Where a deck's secondary beams meet its rim, the beam's end is notched to pass over the rim's lower flange, and that leaves the hollow beam open below. The beam is a tube 80 mm wide with 4 mm walls. Its underside is 25 mm below the rim's, and the open end stands 1 mm short of the flange's edge. Close by, a post under the beam pushes sideways with about 2 kN, to and fro, and would flex the open walls. Design what closes this end and leads the force into the rim. Thirty a year, welded by hand from below.

The open walls need a plate across them, tied to the rim as well. A piece of 30 × 6 mm S355 flat bar, sawn 90 mm long, does this without any further work.

It stands against the tube's open end with its top edge against the flange's underside. It is 10 mm wider than the tube and reaches 5 mm below it, so there is a 5 mm land on both sides and underneath for a fillet weld. A plate cut flush would leave only an edge to weld.

The sideways force runs in the plate's own plane, where it is stiff: 2,000 N over 90 × 6 mm is under 4 MPa. The walls are then held in line with each other instead of bending separately.

CAD program (build123d, mm):

```python
"""Spoke cap. Its inner face lies on x = 0, and its top on z = 0."""

from build123d import *

SPOKE_W = 80
SPOKE_DROP = 25
SPOKE_CAP_T, SPOKE_CAP_LAND = 6, 5  # the cap closes the spoke, the hollow beam, under the rim's lower flange, and passes the side force of the post under the beam into that flange
SPOKE_CAP_L, SPOKE_CAP_H = SPOKE_W + 2 * SPOKE_CAP_LAND, SPOKE_DROP + SPOKE_CAP_LAND

with BuildPart() as cap:
    Box(SPOKE_CAP_T, SPOKE_CAP_L, SPOKE_CAP_H, align=(Align.MIN, Align.CENTER, Align.MAX))

result = cap.part
```
